A tilting camera behind a clear dome needs a holder that turns from 30 degrees up to 90 down about a cross axis, in dry air. With that axis and the line of sight as datum, the camera body is 8.5 x 8.5 mm and reaches from 2.6 behind the axis to 2.4 ahead, with an 8 mm lens barrel on to 5.0 and its curved front lens to 5.8; the holder hangs on two 1.5 mm pins along the axis between cheeks 14.2 apart, inside a dome of 10.45 inner radius centred 1.1 behind the axis. On one side, 5.2 from the middle, lies a gear sector whose flat nose, 6.4 wide and 2.25 ahead of the axis, passes up to 30 mN m, on the other a 1 mm foam washer is to be squeezed to 0.7 against the cheek, and we build 3,000 a year.

The dome sets the outline. The hood is 11 mm across and ends 6 ahead of the axis, so its edge is 8.1 from the axis and at worst 9.2 from the dome's centre. That leaves 1.2 mm at every tilt.

The body is a 14 mm disc with two flats. One lies at 5.2 for the gear, and a shoulder above it keys the sector's nose: 30 mN m over half its width is 9.4 N. The other lies at 6.4, which leaves the washer its 0.7. The camera drops into a square pocket from behind and stops against the front wall.

Beside the gear only 0.9 mm of wall is left, so I use glass-filled nylon for stiffness. The disc is widest at the tilt axis and narrows both ways, so the mould parts there. The shoulders overhang the flats by 1.75 mm at the gear and 0.55 at the washer, and would lock in the front half, so two side slides form the flats together with the pivot holes.

The part in build123d (millimetres):

```python
"""Cradle. About the tilt axis x; z is the line of sight. The shoulder on the +x side keys the sector gear; the other flat carries the damper."""

from build123d import *

BOND = 0.05                                 # play: a side round the lens barrel, but in all across the camera's pocket at its front
HOOD_D, HOOD_L, CRADLE_D, CRADLE_BACK, CRADLE_FRONT, LENS_D = 11, 6, 14, 2.6, 2.4, 8
CAMERA_W, CAMERA_L = 8.5, 5
CHEEK_X = 7.1
PIVOT_D = 1.5
DAMPER_GAP = 0.7
GEAR_X = 5.2


def level(z):
    return Plane.XY.offset(z)


def along(x):
    return Plane.YZ.offset(x)


def polygon(*corners):
    with BuildSketch() as section:
        with BuildLine():
            Polyline(*corners, close=True)
        make_face()
    return section.sketch.face()


def turned(*corners):
    """A section (radius, z) for revolving about z."""
    return Plane.XZ * polygon(*corners)


def disc(d):
    return Face(Wire.make_circle(d / 2))


r = CRADLE_D / 2
with BuildPart() as cradle:
    revolve(turned((0, -CRADLE_BACK), (r - 0.05, -CRADLE_BACK), (r, 0), (r - 0.05, CRADLE_FRONT), (HOOD_D / 2, HOOD_L), (LENS_D / 2 + 0.5, HOOD_L),
                   (LENS_D / 2 + 0.1, HOOD_L - 0.6), (LENS_D / 2 + BOND, CAMERA_L - CRADLE_BACK), (0, CAMERA_L - CRADLE_BACK)))
    with BuildSketch(level(CAMERA_L - CRADLE_BACK)):
        RectangleRounded(CAMERA_W + BOND, CAMERA_W + BOND, 1)
    extrude(amount=-CAMERA_L, taper=-0.55, mode=Mode.SUBTRACT)
    with Locations((GEAR_X, 0, CRADLE_FRONT - 0.1)):
        Box(3, CRADLE_D, CRADLE_D, align=(Align.MIN, Align.CENTER, Align.MAX), mode=Mode.SUBTRACT)
    with Locations((DAMPER_GAP - CHEEK_X, 0, CRADLE_FRONT - 0.1)):
        Box(3, CRADLE_D, CRADLE_D, align=(Align.MAX, Align.CENTER, Align.MAX), mode=Mode.SUBTRACT)
    extrude(along(0) * disc(PIVOT_D + 0.03), amount=r + 1, both=True, mode=Mode.SUBTRACT)

result = cradle.part
```
